First segment of a prosthetic finger, between knuckle and middle joint. Origin at the knuckle axis, y to the back of the hand, z to the fingertip.

- **Knuckle:** the segment straddles a fixed block 10.4 mm wide. It turns 90° on two 4.5 mm shoulder screws, one from each side, whose heads are 6.4 mm across and 0.9 mm high. A gear passes between them, so no axle can.
- **Middle joint:** at y -14.2, z 29, on a 3 mm axle held by an M2 countersunk screw at each end. The fingertip's bush there is 10.5 mm long.
- **Inside:** a drive link and its rubber pad, 10.2 mm wide, swing through, open toward the palm.
- **Beside it:** the next finger, at a pitch of 17 mm.

With 300 N on the fingertip, about 560 N runs between the two joints. It is exposed to rain and knocks. We build 480 a year.

Link and pad must swing through the middle, so the segment becomes a channel: two side walls joined by a curved back, open to the palm. It is milled from aluminium 7075 and anodised.

The channel is 10.6 mm wide, which leaves 0.2 mm beside the pad and 0.05 mm beside the fingertip's bush. Side walls are 1.7 mm and the back 1.8 mm. The outside is 14 mm wide, and 14.8 mm at the knuckle ears, which still leaves 2.2 mm to the next finger.

The ears are thicker because each takes a 5.5 mm bush and a recess 0.9 mm deep for the screw's head. At the middle joint each wall carries 280 N. Behind the countersink about 0.8 mm of it bears on the 3 mm axle: 280/(3 × 0.8) = 117 MPa, low for this alloy.

The back is rounded across its edges, and each side has a curved slot 2.8 mm wide with a bevelled rim.

The part in build123d (millimetres):

```python
"""Proximal segment."""

import math
from build123d import *

MIDDLE_AT = (-14.2, 29)
BACK_CENTRE, BACK_R, BACK_ROUND, BACK_WALL = (-16.3, 4.6), 26.2, 3.8, 1.8  # the curved back of the proximal segment
PROXIMAL_HALF, CHANNEL_HALF, EAR_HALF = 7, 5.3, 7.4
PROXIMAL_OUTLINE = [(3.9, -2.6), (7.5, 3.6), (12, 7.6), (12, 26), (2.4, 25.2), (-0.6, 23.4), ((-2.4, 23.4), (-4, 24.4)), (-5.2, 25.7), (-8.6, 28.1), (-11.7, 31.6), ((-16.6, 31.7), (-16.6, 26.3)), (-9.9, 20.5), ((-3.5, 13.8), (-1.9, 4.8)), (-3.7, 2.9), ((-3, -3.6), (3.9, -2.6))]
EAR_FACET = [(-6, -6), (8, -6), (8, 3.2), ((3, 4.5), (-2, 4.5)), (-6, 4.5)]
WINDOW_R, WINDOW_ARC, WINDOW_WIDTH = 21, (11, 38), 2.8  # the slot in each side, on an arc about the back's centre
WINDOW_BEVEL_ARC, WINDOW_BEVEL_WIDTH = (8, 38), 5
KNUCKLE_SCREW_HEAD = (6.4, 0.9)
MIDDLE_AXLE = (3, 12.2, 2, PROXIMAL_HALF)
KNUCKLE_BUSH_D = 5.5
PRESS = 0.02
CSK_D = {2: 4.48, 2.5: 5.6}  # ISO 10642 heads


def profile(points):
    """A face through points: (u, v) is a corner, (u, v, r) a rounded one, ((u, v), (u, v)) an arc through the first to the second."""
    edges, at = [], points[0][:2]
    for p in [*points[1:], points[0]]:
        if isinstance(p[0], tuple):
            edges.append(Edge.make_three_point_arc(at, *p))
            at = p[1]
        elif math.dist(at, p[:2]) > 1e-6:
            edges.append(Edge.make_line(at, p[:2]))
            at = p[:2]
    face = Face(Wire(edges))
    for u, v, r in (p for p in points if len(p) == 3):
        face = face.fillet_2d(r, [face.vertices().sort_by_distance((u, v, 0))[0]])
    return face if face.normal_at().Z > 0 else -face


def polar(r, angle, about=(0, 0)):
    return about[0] + r * math.cos(math.radians(angle)), about[1] + r * math.sin(math.radians(angle))


def rod(d, at, along, length):
    return Solid.make_cylinder(d / 2, length, Plane(at, z_dir=along))


def hole(d, at, along, depth):
    add(rod(d, at, along, depth), mode=Mode.SUBTRACT)


def countersink(d, at, along):
    add(Solid.make_cone(d / 2 + 0.2, 0.2, d / 2, Plane(Vector(at) - Vector(along) * 0.2, z_dir=along)), mode=Mode.SUBTRACT)


def across(face, x0, x1):
    """A side view (y, z) drawn out along x."""
    return Solid.extrude(Plane.YZ.offset(x0) * face, (x1 - x0, 0, 0))


def axle_holes(at, axle):
    """The reamed hole of a tapped axle, countersunk for its two screws."""
    d, _, thread, half = axle
    hole(d + PRESS, (-half, *at), (1, 0, 0), 2 * half)
    for way in (-1, 1):
        countersink(CSK_D[thread], (way * half, *at), (-way, 0, 0))


def window_outline(arc, width):
    ends = [polar(WINDOW_R, a, BACK_CENTRE) for a in arc]
    side = lambda way, a: polar(WINDOW_R + way * width / 2, a, BACK_CENTRE)
    return profile([side(1, arc[0]), (side(1, sum(arc) / 2), side(1, arc[1])), (polar(width / 2, arc[1] + 90, ends[1]), side(-1, arc[1])), (side(-1, sum(arc) / 2), side(-1, arc[0])), (polar(width / 2, arc[0] - 90, ends[0]), side(1, arc[0]))])


with BuildPart() as part:
    with BuildSketch(Plane.YZ):
        add(profile(PROXIMAL_OUTLINE))
    extrude(amount=PROXIMAL_HALF, both=True)
    with BuildSketch(Plane.XY.offset(BACK_CENTRE[1]), mode=Mode.PRIVATE) as back:  # what lies beyond the rounded back
        half, crest = PROXIMAL_HALF + 0.01, BACK_CENTRE[0] + BACK_R
        add(profile([(-9, 0), (-9, 25), (9, 25), (9, 0), (half, 0), (half, crest, BACK_ROUND), (-half, crest, BACK_ROUND), (-half, 0)]))
    pivot = Axis((0, *BACK_CENTRE), (1, 0, 0))
    revolve(back.sketch.face().rotate(pivot, -20), pivot, 80, mode=Mode.SUBTRACT)
    with BuildSketch(Plane.YZ):
        add(profile(PROXIMAL_OUTLINE) & profile(EAR_FACET) & Face(Wire.make_circle(BACK_R - BACK_ROUND - 0.2)).moved(Pos(BACK_CENTRE)))
    extrude(amount=EAR_HALF, both=True)
    with BuildSketch(Plane.YZ):  # the channel
        with Locations(BACK_CENTRE):
            Circle(BACK_R - BACK_WALL)
        with Locations(MIDDLE_AT):
            Circle(9)
    extrude(amount=CHANNEL_HALF, both=True, mode=Mode.SUBTRACT)
    for way in (-1, 1):
        sections = [(Plane.YZ.offset(way * x) * window_outline(*size)).outer_wire() for x, size in ((CHANNEL_HALF + 0.5, (WINDOW_ARC, WINDOW_WIDTH)), (PROXIMAL_HALF + 0.1, (WINDOW_BEVEL_ARC, WINDOW_BEVEL_WIDTH)))]
        add(Solid.make_loft(sections, ruled=True), mode=Mode.SUBTRACT)
        hole(KNUCKLE_SCREW_HEAD[0] + 0.2, (way * EAR_HALF, 0, 0), (-way, 0, 0), KNUCKLE_SCREW_HEAD[1])
    add(across(window_outline(WINDOW_ARC, WINDOW_WIDTH), -CHANNEL_HALF - 0.5, CHANNEL_HALF + 0.5), mode=Mode.SUBTRACT)
    hole(KNUCKLE_BUSH_D, (-EAR_HALF, 0, 0), (1, 0, 0), 2 * EAR_HALF)
    axle_holes(MIDDLE_AT, MIDDLE_AXLE)

result = part.part
```
